On a jig for hanging cabinet doors, this sliding piece carries a door of 110 N, 16 to 19 mm thick, on either side of an upright 45 mm wide, with the load up to 39.5 mm off centre. Measured from the upright's front face and its channel's floor, the channel is 20 mm wide and runs from 3 mm back to the open rear at 22 mm, with a groove 25 mm wide from 3 to 7 mm; lower corners have 5 and 7.5 mm radii, and a plate closes the top 82 mm up. An M8 x 1.25 lifting screw, which turns but does not rise, stands 14 mm back, ends 2 mm above the floor and has a 12 mm clip just under the plate. The piece's top, under a 0.5 mm rubber strip, must reach from 12 to 50 mm above the floor; 10,000 a year, and light.

To stay light it is 6063-T6 aluminium. Crossbar, nut and rails are one piece, sawn from a stepped extrusion, milled, tapped and anodised, which saves a joint in the load path.

The crossbar is 89 x 25 x 10 mm, so each arm is 22 mm long and takes a 19 mm door. Its top sits 7 mm above the floor at the lowest and rises 45 mm, which covers the range at both ends.

The rails are the two edges of one flat head, 24.8 mm wide and 3.8 mm thick, with 0.2 mm of play in the groove. They are 37 mm high because the off-centre door twists the bar with 4.345 N m. Over 28.5 mm of straight flank that is 152 N at each end.

The nut is 16 mm high and 19 mm wide, and runs clear of the channel. Above it the head goes on alone, 4.3 mm thick in the middle and 0.6 mm clear of the clip, so the rails can rise to the plate. The neck behind the nut sees about 31 MPa of shear, counting only a 15 x 6 mm core.

CAD program (CadQuery, mm):

```python
"""Support bar at its lowest: Y from the upright's front face, Z from 3 mm below its channel's floor."""

import cadquery as cq

screw_d = 8
body_depth = 22
body_height = 85
jaw_z = 45.5
corner_r = 0.5  # corners of the extruded sections
wall, floor = 3, 3  # in front of and below the guide channel
channel_width, channel_r = 20, 5
groove_width, groove_depth, groove_r = 25, 4, 7.5  # T-slot for the bar's rails
lift_y = 14
bar_length, bar_depth, bar_height = 89, 25, 10
bar_pad_thick = 0.5
overtravel = 10  # of the rubber strip above the cabinet's underside, at jaw_z, for a reveal or a half overlay
guide_play, nut_gap, nut_height = 0.2, 0.5, 16  # the rails guide, the nut runs clear of the channel
web, rail_tip_r = 0.5, 1  # rise of the web between the rails, and radius of their upper corners
stroke = jaw_z + overtravel - bar_height - bar_pad_thick
guide_top, nut_top = body_height - stroke, floor + nut_height
guide_front = wall + guide_play / 2
rail_width, rail_depth = groove_width - guide_play, groove_depth - guide_play
web_back = guide_front + rail_depth + web
nut_width = channel_width - 2 * nut_gap
bar_y = body_depth + guide_play
nut_back = bar_y - corner_r
ON_BASE = (True, False, False)  # centred in X, rising from the origin in Y and Z


def round_ended(across, depth, radius):
    """Upright block of the guide with its two lower corners rounded."""
    return (
        cq.Workplane(origin=(0, guide_front, floor))
        .box(across, depth, guide_top - floor, centered=ON_BASE)
        .edges("|Y")
        .edges("<Z")
        .fillet(radius)
    )


bar = (
    cq.Workplane(origin=(0, bar_y, 0))
    .box(bar_length, bar_depth, bar_height, centered=ON_BASE)
    .edges("|X and (<Z or >Y)")
    .fillet(corner_r)
)

# Guide: a T whose head makes the two rails
rails = (
    round_ended(rail_width, rail_depth, groove_r)
    .edges("|Y")
    .edges(">Z")
    .fillet(rail_tip_r)
)
stem = round_ended(nut_width, bar_y - guide_front, channel_r)
bar = bar.union(rails).union(stem)

# The T's stem steps down from the web to the nut, and from the nut to the bar
for y, z in [(web_back, nut_top), (nut_back, bar_height)]:
    step = (
        cq.Workplane(origin=(0, y, z))
        .box(rail_width, bar_depth, guide_top, centered=ON_BASE)
        .edges("|X")
        .fillet(corner_r)
    )
    bar = bar.cut(step)

screw_hole = cq.Workplane(origin=(0, lift_y, 0)).circle(screw_d / 2).extrude(guide_top)
result = bar.cut(screw_hole)
```
